A thickness probe on an underwater vehicle has to swivel until it sits flat on a wall. Your piece holds the probe and forms the inner member of its gimbal. Zero is the gimbal's centre, toward the wall positive.

The probe is a 24 mm cylinder from −24 to +16 mm, with a 28 mm collar from there to +18 mm. A plug 7 mm wide leaves its side at −19 mm and may carry no load. The probe must come out for exchange.

Around your piece lies a ring, 32.5 mm in bore and 41 mm outside, from −4 to +4 mm, with 0.4 mm chamfers on the edges of its bore. Two 3 mm pins stick inward from it on one diameter, to 12.3 mm from the axis. Your piece turns 15° each way on them. An O-ring of 1.5 mm cord on each pin gives friction.

The wall pushes back with up to 93 N. Salt water, 0 to 50 °C. 300 a year.

It turns on steel pins in salt water without grease, so I chose acetal, turned and then drilled across.

The middle is a 30 mm ball with a 3.1 mm cross hole for the pins. It leaves a 1.25 mm gap to the ring, which squeezes the 1.5 mm O-rings so that they brake the swivel. Each pin carries half of the 93 N on 2.7 mm of length, about 6 MPa.

The probe slides into a 24.1 mm bore until its collar meets the front face at +16 mm. The push therefore goes through the collar, at 0.7 MPa, and not through screws. The rear ends at −14 mm, 1.5 mm short of the plug.

In front a rim of 34 mm gives 5 mm of wall for two M3 set screws at right angles, which hold the probe and release it. A cone from +8 to +9.5 mm leads up to the rim; at 15° it still clears the ring by 0.3 mm.

The model, in FreeCAD:

```python
"""Probe ball."""

import math
import FreeCAD as App
import Part
from FreeCAD import Vector

EDGE = 0.4  # edge break
FIT = 0.1  # play of a spigot, on the diameter
PIN_D = 3
PROBE_D = 24
HEAD_RING = 8
BALL_D = 30
BALL_HALF = 16
PROBE_COLLAR, BALL_NECK = 28, 14  # the probe's collar bears on the ball, which ends short of its plug
BALL_RIM_D, BALL_RIM, PROBE_SCREW_AT = 34, 6.5, 12.5  # two set screws in the ball's rim clamp the probe
PROBE_SCREW_D = 3

PROBE_SCREWS = [(1, 0, 0), (0, 1, 0)]  # one along x, one along y

PORT = Vector(0, 1, 0)
AXIS = Vector(0, 0, 1)

belt = math.sqrt(BALL_D ** 2 - PROBE_COLLAR ** 2) / 2
bore_r = (PROBE_D + FIT) / 2
collar_r = PROBE_COLLAR / 2
rim_r = BALL_RIM_D / 2

# half the section, with its edge breaks, from the top of the belt round to its bottom
sides = Part.makePolygon([Vector(r, 0, z) for r, z in (
    (collar_r, belt),
    (collar_r, HEAD_RING),
    (rim_r, BALL_HALF - BALL_RIM),
    (rim_r, BALL_HALF - EDGE),
    (rim_r - EDGE, BALL_HALF),
    (bore_r + EDGE, BALL_HALF),
    (bore_r, BALL_HALF - EDGE),
    (bore_r, EDGE - BALL_NECK),
    (bore_r + EDGE, -BALL_NECK),
    (collar_r, -BALL_NECK),
    (collar_r, -belt),
)])
bulge = Part.Arc(Vector(collar_r, 0, -belt), Vector(BALL_D / 2, 0, 0), Vector(collar_r, 0, belt)).toShape()
section = Part.Face(Part.Wire(sides.Edges + [bulge]))
section.rotate(Vector(0, 0, 0), AXIS, 45)
ball = section.revolve(Vector(0, 0, 0), AXIS, 360)

# the pin's hole runs right through, the set screws' from the bore outwards
holes = [Part.makeCylinder((PIN_D + FIT) / 2, 2 * BALL_D, PORT * -BALL_D, PORT)]
for way in PROBE_SCREWS:
    holes.append(Part.makeCylinder(PROBE_SCREW_D / 2, BALL_RIM_D, Vector(0, 0, PROBE_SCREW_AT), Vector(*way)))

result = ball.cut(holes)
Part.show(result)
```
